A UV tube in a PCR cabinet's air duct must come out together with its cover, so that lifting the cover 5 mm unplugs it. Design the cover's body. It closes light-tight on a gasket, 1 mm thick when squeezed, on the duct's sloping face.

Datum: the cover's centre on that face, x lengthwise, z outward. The face is flat for 17.2 mm on either side. Two lampholders, 18 mm wide, reach from x -133 to 175. Their backs sit at z 16.5, with M3 screws at x -119.15 and 161.15. The plug is 34 mm long, centred at x -161, its back also at z 16.5, with M3 screws 24 mm apart. Wires run beside them. Separate end pieces, 31 mm wide, close the body; their outer faces are at x ±181.5. It needs an M4 earth stud at x -80. Hands lift it about every 1,000 lamp hours. It is wiped with ethanol at 5 to 40 °C. Make 600 yearly.

Lampholders and plug share one seat height, so a plain channel with a flat roof carries them all. The tube and its plug then leave the duct together.

The seat is 16.5 mm above the duct and the gasket takes 1 mm. With 1.5 mm sheet the channel is therefore 17 mm high. It is 34 mm wide, which just fits the flat of the sloping face. Inside are 31 mm, so the 18 mm holders leave about 6 mm on each side for wires. The length of 366 mm covers tube and plug in line, and lets the end pieces sit 1.5 mm inside the channel, where they can be welded all round.

Folding roof and sides from one sheet leaves no long seam for UV to escape through. I use 5052, which folds and welds well. It is laser cut, bent twice, and powder coated once its ends are in, with the earth point masked. Holes of 3.4 mm take the M3 screws and one of 4 mm the pressed-in stud.

The model, in OpenSCAD:

```openscad
// Lamp cap. Carries the tube and its plug: lifting the cap unplugs the tube. Its ends are welded in, light-tight.
// Here z = 0 is the cap's rim, on the squeezed gasket: 1 mm above the duct's face, from which the brief measures.

$fn = 96;

AL = 1.5;
CLEAR_M3 = 3.4;
CAP_L = 366;
CAP_W = 34;
CAP_H = 17;
LAMP_AT = [21, 0];
CAP_PLUG_AT = [-161, 0];
T5_LENGTH = 288.3;  // IEC 60081, caps G5
HOLDER_T = 9;
PLUG_SCREWS = [[-12, 0], [12, 0]];
CAP_EARTH = [-80, 0];
CAP_HOLDERS = [for (side = [1, -1]) LAMP_AT + [side * (T5_LENGTH / 2 + 0.5 + HOLDER_T / 2), 0]];
HOLDER_SCREWS = [CAP_HOLDERS[0] - [HOLDER_T, 0], CAP_HOLDERS[1] + [HOLDER_T, 0]];
eps = 0.01;

// Rectangle that stands on y = -below, with its two top corners rounded.
module arch(w, h, r, below = 0) {
    hull() {
        translate([-w / 2, -below])
            square([w, h - r + below]);
        for (x = [-1, 1])
            translate([x * (w / 2 - r), h - r])
                circle(r);
    }
}

// Section of bent sheet, open at the bottom.
module section() {
    difference() {
        arch(CAP_W, CAP_H, 2 * AL);
        arch(CAP_W - 2 * AL, CAP_H - AL, AL, below = eps);
    }
}

module hole(at, r) {
    translate([at[0], at[1], CAP_H - AL - eps])
        cylinder(r = r, h = AL + 2 * eps);
}

difference() {
    rotate([90, 0, 90])
        linear_extrude(CAP_L, center = true)
            section();
    hole(CAP_EARTH, 2);
    for (p = HOLDER_SCREWS)
        hole(p, CLEAR_M3 / 2);
    for (p = PLUG_SCREWS)
        hole(CAP_PLUG_AT + p, CLEAR_M3 / 2);
}
```
